The stern of our small survey boat is a flat wall of 1.6 mm ASA, and it flexes when someone pulls the drain bung or bumps the bank. Please design a stiffener for its inside face.

Heights are from the keel line, measured up the wall. The bottom is a V, 17.7 mm high at the centre and rising 16 degrees to each side. The corner between wall and bottom has a 2 mm radius. The wall is over 160 mm wide, and the deck joins at 90 mm. The drain is an 8 mm hole on the centre line at 29 mm; the bung's barb swells to about 9 mm inside. The last water must still reach the hole. Bilge water lies here for hours. The piece goes in from above before the deck is on. We build 20 boats a year.

The wall needs bending stiffness with little weight, so I use 4 mm birch plywood bonded flat to it. With three plies it has about 16 GPa in bending along the face grain, but only 1 GPa across it. Taking 2 GPa for ASA, the board is about 125 times as stiff as the skin along the grain, (4³ × 16) / (1.6³ × 2), and still 8 times across it. The face grain runs upright, because the wall bends over its short span: about 72 mm from the bottom to the deck joint, against over 160 mm from side to side. The slot for the drain then runs with the grain and leaves the fibres on both sides of it whole.

It is laser-cut, since the outline is its only shape, then varnished against bilge water. It is 108 mm wide, which covers the middle of the wall around the drain, and stops at 86 mm, 4 mm below the deck joint.

The lower edge follows the V with a gap of about 2.3 mm. That keeps the board off the 2 mm corner radius, so it beds flat in its glue. A slot 16 mm wide runs from the lower edge up to 37 mm. It clears the bung's barb all round and, being open at the bottom, lets the last water reach the drain.

CAD program (CadQuery, mm):

```python
"""Transom doubler."""

import math
import cadquery as cq

PLY = 4
SEAM_Z = 90
KEEL_Z, DEADRISE = 1.5, 16  # of the straight middle body
HULL_ROWS = [(-6, 20, DEADRISE, 86, 9), (65, 8, DEADRISE, 90, 9), (140, KEEL_Z, DEADRISE, 92, 9), (300, KEEL_Z, DEADRISE, 92, 9), (400, KEEL_Z, DEADRISE, 90, 8), (500, KEEL_Z, DEADRISE, 76, 10), (570, 7, 23, 56, 15), (640, 29, 42, 32, 22), (690, 57, 50, 14, 28), (726, 93, 52, 8, 30)]
HULL_TRANSOM = 2
DRAIN_Z = 29
DRAIN_NOTCH = 16
FRAME_TOP = SEAM_Z - 4
FLOOR_HALF = 54
CORNER_GAP = 1.5


def tan(degrees):
    return math.tan(math.radians(degrees))


def eased(rows, x):
    """The row at x, on curves that pass through the given rows and never overshoot them."""
    rates = [[(v - u) / (b[0] - a[0]) for u, v in zip(a, b)] for a, b in zip(rows, rows[1:])]
    slopes = [rates[0], *([2 * p * q / (p + q) if p * q > 0 else 0 for p, q in zip(a, b)] for a, b in zip(rates, rates[1:])), rates[-1]]
    k = min(max(sum(r[0] <= x for r in rows) - 1, 0), len(rows) - 2)
    h = rows[k + 1][0] - rows[k][0]
    t = (x - rows[k][0]) / h
    return [(1 + 2 * t) * (1 - t) ** 2 * a + t * (1 - t) ** 2 * h * p + t * t * (3 - 2 * t) * b + t * t * (t - 1) * h * q for a, b, p, q in zip(rows[k], rows[k + 1], slopes[k], slopes[k + 1])]


_, keel, deadrise, _, _ = eased(HULL_ROWS, HULL_TRANSOM)
bottom = keel + CORNER_GAP / math.cos(math.radians(deadrise))
side = bottom + FLOOR_HALF * tan(deadrise)

notch = (
    cq.Workplane("XY")
    .rect(DRAIN_NOTCH, 2 * DRAIN_Z + DRAIN_NOTCH)
    .extrude(PLY)
    .edges("|Z")
    .fillet(6)
)

result = (
    cq.Workplane("XY")
    .polyline([(-FLOOR_HALF, FRAME_TOP), (-FLOOR_HALF, side), (0, bottom), (FLOOR_HALF, side), (FLOOR_HALF, FRAME_TOP)])
    .close()
    .extrude(PLY)
    .cut(notch)  # clears the bung, and lets the last water out
    .edges("|Z")
    .edges("<Y")
    .fillet(2)
)
```
